Wood dust from the floor must not reach the belt and electrics of a mobile robot through the opening for its two drive motors, so this part closes that opening from above (50 a year). Measured from the robot's middle and the floor plate's top, the opening runs from x = -148 to 125 within y = ±195, then 144 mm wide to y = ±238, where it meets wheel openings 212 mm long that start at y = ±217. The motors' plugs reach 21 mm up, and the arms that carry the wheels, from y = ±238 outward, 25 mm; both rise 10 mm more as the wheels move. A belt runs 59 mm up, and wheel guards stand at y = ±254 with lower edges 41 mm up; an 8 mm lead passes at (88, 10) and (-88, -10), and three thin leads at (64, 125) and (-64, -125).

Nothing loads this part, so it is 1.5 mm aluminium sheet, laser cut and bent to a hat with four bends. It needs no tool.

The height is set from both sides. At the top of their travel the wheel arms reach 35 mm and the plugs 31 mm, and the belt runs at 59 mm. The roof's underside at 42 mm leaves 7 mm below, and about 16 mm above.

The legs stand 218 mm apart, just outside the wheel openings. The feet lie flat on the floor plate and run out to x = -156 and 133, so they cover the rest of the motor opening with 8 mm of lap. Four clearance holes for M6 screws sit at (±119, ±230), on solid plate.

The hood is 507 mm long and ends 0.5 mm short of the wheel guards, whose edges overlap its roof. Holes of 12 and 20 mm take rubber grommets, so no lead rubs on a cut edge.

Fitted dry, the hood would let fine dust through: the 0.5 mm gap at each end would be open, the feet would lie bare on the floor plate with 460 mm between screws, and three leads of 4 to 5 mm fill less than a third of a larger grommet's 15 mm bore. So at assembly the feet are bedded in non-sag, neutral-cure silicone, which doesn't attack aluminium. The same silicone closes both end gaps, and fills the two larger grommets once their leads are through. To take the hood off, it must be cut, and then laid afresh.

Each wheel guard also has an open slot, 2.25 mm wide, up both corners of its side toward the hood. Dust from the motor opening can pass there too, so the guards' designer is asked to have these slots filled with the same silicone.

CAD program (build123d, mm):

```python
"""Drive hood. It shuts the motor opening from wheel guard to wheel guard, and passes under the belt. z counts from the ground; the floor plate's top is z = 140."""

from build123d import *

LOW = (Align.CENTER, Align.CENTER, Align.MIN)
SIDES = (1, -1)
QUARTERS = [(1, 1), (1, -1), (-1, 1), (-1, -1)]
BASE_Z = 140
WINDOW_LAP = 8
DRIVE_BAY_X = (-148, 125)
GUARD_T = 1.5
GUARD_X = 109
GUARD_SCREW_X = 119
HOOD_Y = 253.5
HOOD_Z = 182
HOOD_SCREW_Y = 230
ARCH_SCREW_Y = 295
POWER_GROMMET, SIGNAL_GROMMET = ((-88, -10), 12, 8), ((-64, -125), 20, 15)  # in the hood: place, hole, bore
CLEAR = {3: 3.4, 4: 4.5, 5: 5.5, 6: 6.6, 8: 9, 10: 11, 12: 13}


def grid_of(pitch, centre=(0, 0)):
    return [(centre[0] + sx * pitch[0] / 2, centre[1] + sy * pitch[1] / 2) for sx, sy in QUARTERS]


def rod(d, z0, z1, at=((0, 0),), mode=Mode.ADD):
    with Locations(*[(x, y, z0) for x, y in at]):
        Cylinder(d / 2, z1 - z0, align=LOW, mode=mode)


def bore(d, z0, z1, at=((0, 0),)):
    rod(d, z0, z1, at, Mode.SUBTRACT)


def sheet_section(line, t, r):
    """The section of a bent sheet, from the corners of its middle line, its thickness and the inner radius."""
    points = [Vector(p) for p in line]
    ways = [(b - a).normalized() for a, b in zip(points, points[1:])]
    turns = list(zip([ways[0], *ways], [*ways, ways[-1]]))
    mitres = [Vector(0, 0, 1).cross(a + b) * (t / 2 / (1 + a.dot(b))) for a, b in turns]
    with BuildSketch() as section:
        Polygon(*[p - m for p, m in zip(points, mitres)], *[p + m for p, m in zip(points, mitres)][::-1], align=None)
        for p, m, (a, b) in list(zip(points, mitres, turns))[1:-1]:
            inward = m if a.cross(b).Z > 0 else -m
            fillet(section.vertices().sort_by_distance(p + inward)[0], r)
            fillet(section.vertices().sort_by_distance(p - inward)[0], r + t)
    return section.sketch


HOOD_SCREWS, ARCH_SCREWS = (grid_of((2 * GUARD_SCREW_X, 2 * y)) for y in (HOOD_SCREW_Y, ARCH_SCREW_Y))


def guard_section(under, rear, front):
    """A hat in x and z that stands on the base plate, with its feet's tips at rear and front."""
    x, foot, top = GUARD_X + GUARD_T / 2, BASE_Z + GUARD_T / 2, under + GUARD_T / 2
    return sheet_section([(rear, foot), (-x, foot), (-x, top), (x, top), (x, foot), (front, foot)], GUARD_T, GUARD_T)


# At assembly, silicone beds the feet, closes the gaps to the wheel guards and fills the two signal grommets round their leads.
with BuildPart() as hood:
    extrude(Plane.XZ * guard_section(HOOD_Z, DRIVE_BAY_X[0] - WINDOW_LAP, DRIVE_BAY_X[1] + WINDOW_LAP), HOOD_Y, both=True)
    bore(CLEAR[6], BASE_Z, BASE_Z + GUARD_T, HOOD_SCREWS)
    for (x, y), hole, _ in (POWER_GROMMET, SIGNAL_GROMMET):
        bore(hole, HOOD_Z, HOOD_Z + GUARD_T, [(side * x, side * y) for side in SIDES])

result = hood.part
```
